Background: a handheld teach pendant hangs on the side wall of a dispensing machine when nobody is using it.

Requirements:
- The pendant's lower body is 86 wide, 38 thick and 97 mm long. Above it, shoulders widen to 110 mm, and it hangs by them.
- Its lead leaves the lower end through a 12 mm sleeve and stays plugged in at the machine. Pendant and lead must come free together.
- The wall is 1.5 mm sheet with two 6.6 mm holes, 40 mm apart on a level line. Nuts can be held behind it.
- The pendant weighs 0.42 kg. People bump into it in passing.
- It may stand out 60 mm from the wall.
- 240 a year, indoors.

A closed loop would trap the lead, so the holder is a strap that stays open in front. It is 1.2 mm DC01, 28 mm high, laser-cut, bent four times and powder coated.

Inside it is 89.6 mm wide, which leaves the 86 mm body 1.8 mm a side. The shoulders reach past both side walls and rest on their upper edges. Two 15 mm lips keep the pendant from tipping out and leave a 62 mm gap, through which the 12 mm sleeve passes easily.

Depth is set by the screws behind the pendant. The strap stands out 45 mm. Less two sheets and the 2.75 mm heads of M5 button screws, 39.85 mm remain for a 38 mm body. Two 5.5 mm holes match the wall's. Those are 6.6 mm wide, and an M5 nut, 8 mm across flats, covers only 0.7 mm round them, less than the 0.8 mm by which its screw can sit off centre. So a 10 mm washer, 1 mm thick, goes under each nut and covers 1.7 mm round the hole. M5 x 10 screws still reach right through: strap, wall, washer and nut make 8.4 mm. The pendant's 4 N is nothing for this sheet; its thickness is there for the bumps.

The part in FreeCAD (millimetres):

```python
"""Pendant holder. Open between its lips, so that the pendant's lead comes free with it.

Drawn on its back: the wall is z = 0, z runs away from it, and y is up.
"""

import FreeCAD as App
import Part
from FreeCAD import Vector

CLEAR = {3: 3.4, 4: 4.5, 5: 5.5, 6: 6.6, 8: 9.0}
SHEET = 1.2
STRAP_WIDE, STRAP_DEEP, STRAP_HIGH, STRAP_LIP, STRAP_HOLES = 92, 45, 28, 15, 40


def about(size, middle=0):
    return middle - size / 2, middle + size / 2


def rounded(inset, radius):
    """The strap's outline, moved inwards, as a block with its four corners along y rounded."""
    wide, deep = STRAP_WIDE - 2 * inset, STRAP_DEEP - 2 * inset
    block = Part.makeBox(wide, STRAP_HIGH, deep, Vector(-wide / 2, -STRAP_HIGH / 2, inset))
    corners = [e for e in block.Edges if e.BoundBox.YLength > STRAP_HIGH / 2]
    return block.makeFillet(radius, corners)


piece = rounded(0, 2 * SHEET).cut(rounded(SHEET, SHEET))

# the opening between the lips
gap = STRAP_WIDE - 2 * STRAP_LIP
piece = piece.cut(Part.makeBox(gap, STRAP_HIGH + 2, 3 * SHEET,
                               Vector(-gap / 2, -STRAP_HIGH / 2 - 1, STRAP_DEEP - 2 * SHEET)))

for x in about(STRAP_HOLES):  # behind the wall, a 10 mm washer goes under each nut
    piece = piece.cut(Part.makeCylinder(CLEAR[5] / 2, SHEET + 2, Vector(x, 0, -1)))

result = piece.removeSplitter()
Part.show(result)
```
